In a crossed roller bearing, neighbouring rollers would rub against each other, so one of these parts keeps each pair apart; 22 go into a bearing, 440,000 a year. The rollers are 4 mm in diameter and 3.9 mm long, with centres 5.12 mm apart either side of this part's middle, and their axes cross at 90°, each parallel to two walls of the 4 mm square channel in which everything travels round a 36 mm circle. The channel's hardened walls must not be scraped, grease has to pass, and the temperature stays between 0 and 40 °C.

At 440,000 a year a moulded pad is the natural choice, and PA6 slides well on greased steel. The pad is 3.7 mm square, with 0.6 mm corner radii. Centred in the channel, it is 0.15 mm clear of each wall. Midway between two roller centres, though, it lies 0.18 mm inside the 36 mm circle, which leaves only 0.02 mm at the two inner walls. It may touch them, but PA6 does not scrape hardened steel.

Each face has a hollow of 4.2 mm diameter for its roller, and the two hollows are crossed like the rollers. A 0.65 mm web remains between them. Web and rollers take 4.65 mm of the 5.12 mm between centres; the rest allows for the roller axes converging toward the bearing's centre and leaves a little play.

At 2.2 mm thick the pad still measures about 4.2 mm across its diagonal, after corner radii and hollows, so it cannot tip over in the 4 mm channel. A 1.5 mm hole passes grease.

The mould parts at the middle plane, so each hollow faces one half. The gate sits in a 0.4 mm deep pocket in one edge, which keeps its stub off the raceway.

CAD program (OpenSCAD, mm):

```openscad
// Roller spacer. A square pad that fills the grooves, with a hollow for a roller in each face, the two crossed, and a grease hole.

$fn = 96;

ROLLER_D = 4;
SPACER_W = 3.7;
SPACER_CORNER_R = 0.6;
SPACER_H = 2.2;  // too thick to tip over in the grooves
SPACER_WEB = 0.65;
SPACER_HOLE_D = 1.5;
SPACER_SEAT_D = 4.2;  // leaves 0.14 of play between two rollers
GATE_POCKET_W = 1.8;
GATE_POCKET = 0.4;  // in one edge of a spacer, so that the gate's stub stays clear of the raceways

eps = 0.01;
seat_z = (SPACER_WEB + SPACER_SEAT_D) / 2;

module seat() {
    cylinder(d = SPACER_SEAT_D, h = ROLLER_D, center = true);
}

module spacer() {
    difference() {
        linear_extrude(SPACER_H, center = true)
            offset(r = SPACER_CORNER_R)
                square(SPACER_W - 2 * SPACER_CORNER_R, center = true);
        translate([0, 0, seat_z]) rotate([90, 0, 0]) seat();
        translate([0, 0, -seat_z]) rotate([0, 90, 0]) seat();
        cylinder(d = SPACER_HOLE_D, h = SPACER_H + 2 * eps, center = true);
        translate([SPACER_W / 2, 0, 0])
            cube([2 * GATE_POCKET, GATE_POCKET_W, SPACER_H + 2 * eps], center = true);
    }
}

spacer();
```
